A pool cleaner walks over rough concrete on four small feet, each of which needs a gripping sole that the owner can change by hand, 400,000 a year in all. The foot ends in a flat face 22 × 11 mm, 21 mm below its pivot, with two posts 7 mm long, of 4.4 and 3.4 mm diameter, standing 5.5 mm either side of the middle along the pivot's direction and barbed 0.8 mm larger. At rest the foot leans 30° from plumb with its pivot 29 mm above the floor, and it folds to 45° at each step under up to 10 N in chlorinated water, between pod walls 27 mm apart.

Because the foot turns 15° while it stands on the floor, a flat sole would rock on its edge. This one is round about a line 25 mm from the pivot. The pivot's height then fixes the radius: 29 − 25 × cos 30° = 7.35 mm. The shoe rolls as the foot folds and always has rubber under it.

EPDM grips wet concrete and stands up to chlorinated water. It is pressed and cured in a shut mould. A width of 26 mm leaves 0.5 mm to each pod wall, and the ends are rounded by 1.5 mm.

Two blind holes, 0.5 mm smaller than the posts, stretch over the barbs and hold without glue. Their different sizes match the posts. A groove along the tread, about 1.2 mm deep where the resting foot touches, shows wear: when it has gone there, some 2 mm of rubber still cover the holes.

CAD program (CadQuery, mm):

```python
"""Shoe. Its own z runs up the foot, from the face that meets it."""

import math
import cadquery as cq

DRAFT = 1  # degrees: walls
POD_Z = 26
FOOT_PIVOTS = [(-60, 3), (78, 3)]
FOOT_L = 25
FOOT_SOLE = 21
FOOT_LEAN = 30
SHOE_W, SHOE_POSTS, SHOE_POST_L = 26, [(5.5, 4.4), (-5.5, 3.4)], 7  # the posts' places and diameters
WEAR_MARK = (1.5, 2)  # width and depth of the groove by which a worn shoe is told
SHOE_R = POD_Z + FOOT_PIVOTS[0][1] - FOOT_L * math.cos(math.radians(FOOT_LEAN))

shoe = (
    cq.Workplane("YZ")
    .moveTo(-SHOE_R, 0)
    .lineTo(-SHOE_R, FOOT_SOLE - FOOT_L)
    .threePointArc((0, FOOT_SOLE - FOOT_L - SHOE_R), (SHOE_R, FOOT_SOLE - FOOT_L))
    .lineTo(SHOE_R, 0)
    .close()
    .extrude(SHOE_W / 2, both=True)
    .faces("<X or >X")
    .edges("not >Z")
    .fillet(1.5)
)

for x, d in SHOE_POSTS:
    shoe = shoe.cut(cq.Workplane("XY").center(x, 0).circle((d - 0.5) / 2).extrude(-SHOE_POST_L - 0.5))

groove = (
    cq.Workplane("XY", origin=(0, 0, FOOT_SOLE - FOOT_L - SHOE_R))
    .rect(WEAR_MARK[0], 2 * SHOE_R)
    .extrude(WEAR_MARK[1], taper=DRAFT)
)
shoe = shoe.cut(groove)

result = shoe
```
